This is the front or rear wall of the cover round a steered wheel leg, which pushes through leaves and mud. With x outward from the tyre's middle, y along the machine from the axle and z up from the soil, it joins a flat cap at z = 1,000 that spans x = -100 to 218 and ends at y = 323, and its outer face runs from y = 120 at z = 185 to y = 325 at z = 800, then upright, 2 mm outside the lips of a removable outer panel. That panel has M5 nuts at x = 198 and z = 330, 730, 840 and 960, a removable inner panel has them at x = -80 and z = 840 and 960, and the tyre is 650 mm across and 170 mm wide, with its axle at z = 325. A 3 mm rib under the cap, screwed to the leg, is welded to this wall's inner face at x = 140 to 143 and z = 935 to 992; 160 of this hand are needed a year.

The wall only has to keep its shape against leaves and mud, so 2 mm aluminium 5052-H32 is enough. It is laser cut and needs one fold.

That fold, at 800 mm, joins the upright part to the slope, which leans about 18 degrees. One bent piece avoids a welded seam where the crop rubs.

The tyre decides the cut-out. At axle height it reaches 325 mm fore and aft, but the slope is only about 167 mm out there, so a full-width wall would run into it. Below 715 mm I therefore keep only the strip from x = 107 to 218. That leaves 22 mm beside the tyre. The inner corner has a 45 mm radius, which avoids a sharp notch where the wall narrows.

Six 5.5 mm holes match the panels' nuts. Both panels can come off while this wall stays, because its top edge is welded to the cap, and its inner face to the rib that is screwed to the leg. It is powder coated after welding.

The model, in CadQuery:

```python
"""Shroud end."""

from math import atan2, cos, sin, tan
import cadquery as cq

clear = {3: 3.4, 4: 4.5, 5: 5.5, 6: 6.6, 8: 9, 10: 11, 12: 13.5, 16: 17.5}  # ISO 273 medium
skin = 2
shroud_out, shroud_in, shroud_web, shroud_half, shroud_foot_half = 218, -100, 107, 325, 120
shroud_top, shroud_knee, shroud_skirt, shroud_low, shroud_notch_r = 1000, 800, 715, 185, 45
lip_screw = 20
lip_screw_zs = (840, 960)
slope_screw_zs = (330, 730)

lean = atan2(shroud_half - shroud_foot_half, shroud_knee - shroud_low)  # of the sloping end, from upright
middle = (shroud_in + shroud_out) / 2
inner_knee = (shroud_half - skin, shroud_knee + skin * tan(lean / 2))
back_x, face_x = shroud_in + lip_screw, shroud_out - lip_screw


def slope_y(z):
    """Height z on the sloping end, in its workplane, whose y points down the slope."""
    return -(z - shroud_low) / cos(lean)


# The upright and the sloping part of the end toward +y
end = (
    cq.Workplane("YZ", origin=(shroud_in, 0, 0))
    .polyline([
        (shroud_foot_half, shroud_low),
        (shroud_half, shroud_knee),
        (shroud_half, shroud_top - skin),
        (shroud_half - skin, shroud_top - skin),
        inner_knee,
        (shroud_foot_half - skin * cos(lean), shroud_low + skin * sin(lean)),
    ])
    .close()
    .extrude(shroud_out - shroud_in)
    .edges(cq.selectors.NearestToPointSelector((middle, shroud_half, shroud_knee)))
    .fillet(2 * skin)
    .edges(cq.selectors.NearestToPointSelector((middle, *inner_knee)))
    .fillet(skin)
)

slope = cq.Plane(
    origin=(0, shroud_foot_half, shroud_low),
    xDir=(1, 0, 0),
    normal=(0, cos(lean), -sin(lean)),
)

# the arch for the tyre
opening = cq.Sketch().rect(2 * shroud_half, 2 * shroud_half).vertices().fillet(shroud_notch_r)
arch = (
    cq.Workplane(slope)
    .center(shroud_web - shroud_half, slope_y(shroud_skirt) + shroud_half)
    .placeSketch(opening)
    .extrude(2 * skin, both=True)
)

lip_holes = (
    cq.Workplane("XZ", origin=(0, shroud_half, 0))
    .pushPoints([(x, z) for x in (back_x, face_x) for z in lip_screw_zs])
    .circle(clear[5] / 2)
    .extrude(2 * skin, both=True)
)
slope_holes = (
    cq.Workplane(slope)
    .pushPoints([(face_x, slope_y(z)) for z in slope_screw_zs])
    .circle(clear[5] / 2)
    .extrude(2 * skin, both=True)
)

result = end.cut(arch).cut(lip_holes).cut(slope_holes)
```
